This part joins the cabinet of a mobile litter bin to its chassis, one at each end; 20 a year.

Measure outward from the line through the two corner posts, and sideways from the middle. The posts are 30 mm square, stand 215 mm either side and have an M8 thread in their lower end. Pads on the chassis, 10 mm high, reach from 22 to 83 mm out, with M8 threads at 35 and 70 mm, also 215 mm either side. A tray's wall stands 21 mm inward of the posts' line, and the outer cover 100 mm outward.

Up to twenty leads rise between 28 and 60 mm out, up to 165 mm either side; their plugs are 15 mm thick. A 300 N push on the machine's handle, 600 mm higher, bends each post's foot with 45 N m.

The posts stand beside the pads, not on them, so the part works in bending and wants thickness. I take 8 mm 6061-T6 plate, laser-cut flat. Beside the first pad screw about 44 mm of width is left between slot and edge, less the hole: 45 N m / (44 x 8²/6) = 96 MPa, well under the alloy's yield of about 240.

The plate is 108 x 464 mm. It stops 4 mm short of the tray's wall. All six holes are 9 mm for M8. The posts' screws come from below, and the pads' 10 mm leaves room for their heads.

One slot, 44 x 360 mm, passes all the leads with their plugs fitted. It ends 35 mm short of the screws' line on each side, which keeps the metal where the posts need it.

The part in OpenSCAD (millimetres):

```openscad
// Sill. x points outward from the machine's middle, so the posts' line lies at x = 435; y = 0 is the middle, and z = 0 the underside.

$fn = 96;

FRAME_Y = 215;
SILL_BOLT_XS = [470, 505];
PROFILE = 30;
POST_X = 435;
SILL_T = 8;
SILL_X = [418, 526];
SILL_SLOT = [478, 44, 360];
POST_FACE = FRAME_Y + PROFILE / 2;
CLEAR_M8 = 9;
CORNER_R = 6;

module rounded_rectangle(size, r) {
    offset(r) square([size[0] - 2 * r, size[1] - 2 * r], center = true);
}

module slot(width, length) {
    hull()
        for (side = [-1, 1])
            translate([0, side * (length - width) / 2]) circle(d = width);
}

module sill() {
    linear_extrude(SILL_T)
        difference() {
            translate([(SILL_X[0] + SILL_X[1]) / 2, 0])
                rounded_rectangle([SILL_X[1] - SILL_X[0], 2 * POST_FACE + 4], CORNER_R);
            translate([SILL_SLOT[0], 0])
                slot(SILL_SLOT[1], SILL_SLOT[2]);
            for (x = concat([POST_X], SILL_BOLT_XS), y = [-FRAME_Y, FRAME_Y])
                translate([x, y]) circle(d = CLEAR_M8);
        }
}

sill();
```
